The chassis, a floor and a rear wall, carries this whole 7.3 kg bench osmometer. 800 a year.

Datum (mm): rear wall's outer face, centreline, bench; x forward, y user's left, z up.

Floor, underside z 32, M4 at x; y:
- feet: 16.5, 387; ±143
- cold-stage walls: 158, 281; 19, 144
- bulkhead: 306; 32.5, 130.5
- partition: 100, 235; -100
- earth studs: 85; ±45

Also:
- fan, 60 mm, M3 on 50x50: 205; 81.5
- filter holder, M3 on 102x82: same centre
- drain spout, 14.3 mm: 338; 81.5

Rear wall, y; z:
- supply, M3 on 90x100: 32; 110
- inlet, 27.5x47.5: -61; 70
- key switch, 19 mm, 16 flats: -139.5; 50
- DE-9: -104.5; 49
- DA-15: -122; 76.5
- partition, M4: -100; 116, 194
- cast housing, M5: ±150; 88.5, 186

Housing pins, 5 mm, enter at x 425, y ±120, z 44. Room: y ±157, z 217. Fan air leaves rearward.

Floor and rear wall are one 2 mm sheet of 5052 aluminium, laser cut and bent, so no joint lies between the ports and the parts on the floor. At 800 a year this needs no tooling of its own.

The floor's other three edges turn up 20 mm. If the two side flanges alone carried all 72 N midway between feet 370.5 mm apart, they would see 72 x 370.5 / 4 / (2 x 2 x 20² / 6) = 25 MPa, far below yield.

The housing is a casting, so its places vary. Slots 9 mm wide and 5.6 mm high hold its 5 mm pins in height and leave 2 mm each way sideways. Its M5 screws get 6.5 mm holes.

Seven slots, 5.5 mm wide, let air in below the fan. It leaves through 3.2 mm slots in the rear wall, placed on both sides of the partition and clear of the supply. They are too narrow for a finger.

The model, in CadQuery:

```python
"""Chassis. Here x runs rearward, from 20 mm behind the rear wall's outer face, so the brief's x is -20 - x; y and z are the brief's."""

import cadquery as cq
from math import sqrt

X, Y, Z = cq.Vector(1, 0, 0), cq.Vector(0, 1, 0), cq.Vector(0, 0, 1)
SIDES = (-1, 1)
LOOSE = {3: 4, 4: 5.2, 5: 6.5}  # screw holes that lie across bends or meet a casting
CLINCH = {3: 4.2, 4: 5.4}


def grid(xs, ys):
    return [(x, y) for x in xs for y in ys]


def pair(half):
    return -half, half


PIN_YS = pair(120)
PIN_Z = 44
PIN_D = 5
SHEET, BEND_R, FLANGE, FLANGE_HOLE = 2, 2, 20, 12
BEND = SHEET + BEND_R
FOOT_H, FEET = 32, grid((-407, -36.5), pair(143))
FLOOR = FOOT_H + SHEET
FRONT_X, REAR_X, PANEL_HALF, PANEL_TOP = -445, -20, 156.5, 216
HOUSING_SCREWS = grid(pair(150), (88.5, 186))
PARTITION_SCREWS = grid([-100], (116, 194))
SUPPLY_AT, SUPPLY_HOLES = (32, 110), grid(pair(45), pair(50))
INLET_AT = (-61, 70)
INLET_CUT = (27.5, 47.5)
KEY_AT, KEY_D, KEY_FLATS = (-139.5, 50), 19, 16
PORTS = {9: ((-104.5, 49), 25), 15: ((-122, 76.5), 33.3)}  # IEC 60807-3 DE-9 and DA-15: place, screw pitch
VENT_W, VENT_PITCH = 3.2, 6.4
VENT_ROWS = [[(117, 135), (140, 155), (160, 175.5), (180.5, 196)], [(117, 142), (147, 165.5), (170.5, 196)]]
VENTS = [(-90 + i * VENT_PITCH, VENT_ROWS[i % 2]) for i in range(9)]
VENTS += [(-141, [(126, 151), (155, 173), (177, 196)]), (-141 + VENT_PITCH, [(126, 144.5), (148.5, 166.5), (170.5, 196)])]
EARTH_STUDS = [(-105, -45), (-105, 45)]  # for the inlet and for the supply
PARTITION_Y = PARTITION_SCREWS[0][0] - FLANGE_HOLE
PARTITION_FEET = grid((-255, -120), [PARTITION_Y + FLANGE_HOLE])
STAGE_X, STAGE_Y = -268, 81.5
FINS = 26
FIN_T = 1
FIN_PITCH = 4
STAGE_HALF = ((FINS - 1) * FIN_PITCH + FIN_T) / 2
FAN_X = 43
FAN_HOLES = grid(pair(25), pair(25))
FILTER_SCREWS = grid(pair(51), pair(41))
CHEEK_FEET = grid((-33, 90), pair(STAGE_HALF + FLANGE_HOLE))
BULKHEAD_X = -70
BULKHEAD_YS = pair(49)
DRAIN_AT = (-20, 0)

# each plane lies on the low side of its sheet
REAR = cq.Plane((REAR_X - SHEET, 0, 0), xDir=Y, normal=X)
FRONT = cq.Plane((FRONT_X, 0, 0), xDir=Y, normal=X)
UNDER = cq.Plane((0, 0, FOOT_H))
STAGE = cq.Plane((STAGE_X, STAGE_Y, FOOT_H))
FAN = cq.Plane((STAGE_X + FAN_X, STAGE_Y, FOOT_H))
BULKHEAD = cq.Plane((STAGE_X + BULKHEAD_X, STAGE_Y, FOOT_H))


def rods(plane, places, d):
    return cq.Workplane(plane).pushPoints(places).circle(d / 2).extrude(SHEET)


def pads(plane, places, size):
    return cq.Workplane(plane).pushPoints(places).rect(*size).extrude(SHEET)


def flange(corner, inward, up, length, height, t=SHEET, r=BEND_R):
    """A square bend and its leg; corner is the middle of the line in which the outer faces would meet."""
    c = r + t
    outer, inner = c - c / sqrt(2), c - r / sqrt(2)
    return (
        cq.Workplane(cq.Plane(corner, xDir=inward, normal=inward.cross(up)))
        .moveTo(c, 0)
        .threePointArc((outer, outer), (0, c))
        .lineTo(0, height)
        .lineTo(t, height)
        .lineTo(t, c)
        .threePointArc((inner, inner), (c, t))
        .close()
        .extrude(length / 2, both=True)
    )


def dee(pitch, by, at=(0, 0)):
    """The shell of a D-sub whose screws are `pitch` apart, grown all round."""
    w, h = pitch / 2 - 3.25 + by, 4.6 + by
    points = [(at[0] + x, at[1] + y) for x, y in ((-w, h), (0.35 * h - w, -h), (w - 0.35 * h, -h), (w, h))]
    return cq.Workplane(REAR).polyline(points).close().extrude(SHEET).edges("|X").fillet(2.4 + by)


p = (
    cq.Workplane("XY")
    .box(REAR_X - FRONT_X - 2 * BEND, 2 * (PANEL_HALF - BEND), SHEET, centered=(False, True, False))
    .translate((FRONT_X + BEND, 0, FOOT_H))
)
for x, inward in ((REAR_X, X * -1), (FRONT_X, X)):
    p = p.union(flange((x, 0, FOOT_H), inward, Z, 2 * (PANEL_HALF - BEND), FLANGE))
for s in SIDES:
    p = p.union(flange(((FRONT_X + REAR_X) / 2, s * PANEL_HALF, FOOT_H), Y * -s, Z, REAR_X - FRONT_X - 4 * BEND, FLANGE))
p = p.union(
    cq.Workplane("XY")
    .box(SHEET, 2 * PANEL_HALF, PANEL_TOP - FLOOR - BEND, centered=(False, True, False))
    .translate((REAR_X - SHEET, 0, FLOOR + BEND))
)

p = p.cut(rods(REAR, [KEY_AT], KEY_D + 0.3).intersect(pads(REAR, [KEY_AT], (KEY_FLATS + 0.3, 30))))
vents = cq.Workplane(REAR)
for y, rows in VENTS:
    for low, high in rows:
        vents = vents.moveTo(y, (low + high) / 2).slot2D(high - low, VENT_W, 90)
p = p.cut(vents.extrude(SHEET))
p = p.cut(pads(REAR, [INLET_AT], INLET_CUT).edges("|X").fillet(1))
for (y, z), pitch in PORTS.values():
    p = p.cut(dee(pitch, 0.8, (y, z)))
    p = p.cut(rods(REAR, [(y + a, z) for a in pair(pitch / 2)], 3.2))
p = p.cut(pads(FRONT, [(y, PIN_Z) for y in PIN_YS], (9, PIN_D + 0.6)).edges("|X").fillet(2.5))

for plane, places, d in (
    (REAR, HOUSING_SCREWS, LOOSE[5]),
    (REAR, PARTITION_SCREWS, LOOSE[4]),
    (REAR, [(SUPPLY_AT[0] + y, SUPPLY_AT[1] + z) for y, z in SUPPLY_HOLES], CLINCH[4]),
    (UNDER, FEET, CLINCH[4]),
    (UNDER, PARTITION_FEET, LOOSE[4]),
    (UNDER, EARTH_STUDS, 4),
    (STAGE, CHEEK_FEET, LOOSE[4]),
    (FAN, FAN_HOLES + FILTER_SCREWS, CLINCH[3]),
    (STAGE, grid([BULKHEAD_X + FLANGE_HOLE], BULKHEAD_YS), LOOSE[4]),
    (BULKHEAD, [DRAIN_AT], 17),
):
    p = p.cut(rods(plane, places, d))
for x, length in ((0, 56), (8, 54), (16, 46), (24, 30)):  # air inlet
    p = p.cut(pads(FAN, grid({-x, x}, [0]), (5.5, length)).edges("|Z").fillet(2.5))

result = p
```
